An 18 kg vacuum pump hangs from its chamber by this collar, which also carries the inlet seal.

Depths are measured down from the sealing face.
- Chamber side: ISO-K160. A centring ring dips 2 mm in with lips 152.7 mm across. Its rubber ring, 156 mm inside and 5.3 mm thick, is squeezed to 3.9 mm.
- Claws grip behind the collar at 12 mm. Their tips hook in 2 mm deep, between 165 and 175 mm diameter.
- As the other way of mounting, a bolting ring of 181 mm bore passes over the collar and pulls on a sprung 5 mm wire. The wire's centre lies on a 180 mm circle at 5 mm depth.
- Pump side: a neck, 155 mm inside and 159 mm outside, ends at 8 mm depth.
- Allow 10 N per mm of seal, about 5 kN in all.
- High vacuum inside; no rust.
- Quantity: 300 a year.

Two ways of clamping and one seal have to share a ring 180 mm across and 12 mm thick. I cut it from stainless 304 plate and turn it. Seal face, bore and rim are made in one chucking, so they run true to each other.

The 153 mm bore centres the seal carrier with 0.15 mm a side. The sealing face is left plain, because the rubber needs an unbroken surface.

A half-round groove in the rim holds the wire to half its thickness. At its root, 5 mm of metal lies above it, and 5 kN shears that by only 5,000/(π × 175 × 5) = 1.8 MPa. The claw groove, 5 mm wide and 2 mm deep, is turned into the back; about 3 mm of metal remains between the two grooves.

A socket 159.6 mm across and 4 mm deep locates the neck for welding, with 0.3 mm a side.

The part in FreeCAD (millimetres):

```python
"""Inlet collar. Its back lies at z = 0, toward the pump; the sealing face is on top, at z = 12."""

import FreeCAD as App
import Part
from FreeCAD import Vector

WALL = 2
BORE_R = 77.5
BARREL_R = BORE_R + WALL
FIT_UP = 0.3
EDGE = 0.5
COLLAR_R, COLLAR_T, INLET_R, NECK_SOCKET = 90, 12, 76.5, 4
CLAW_R, CLAW_W, CLAW_DEPTH = 85, 5, 2
CLIP_D = 5
CLIP_DOWN = 5


def make_tube(outer_r, inner_r, length):
    return Part.makeCylinder(outer_r, length).cut(Part.makeCylinder(inner_r, length))


part = Part.makeCylinder(COLLAR_R, COLLAR_T)
part = part.makeChamfer(EDGE, [e for e in part.Edges if isinstance(e.Curve, Part.Circle)])
part = part.cut(Part.makeCylinder(INLET_R, COLLAR_T))
part = part.cut(Part.makeCylinder(BARREL_R + FIT_UP, NECK_SOCKET))
part = part.cut(make_tube(CLAW_R + CLAW_W / 2, CLAW_R - CLAW_W / 2, CLAW_DEPTH))
part = part.cut(Part.makeTorus(COLLAR_R, CLIP_D / 2, Vector(0, 0, COLLAR_T - CLIP_DOWN)))

result = part
Part.show(result)
```
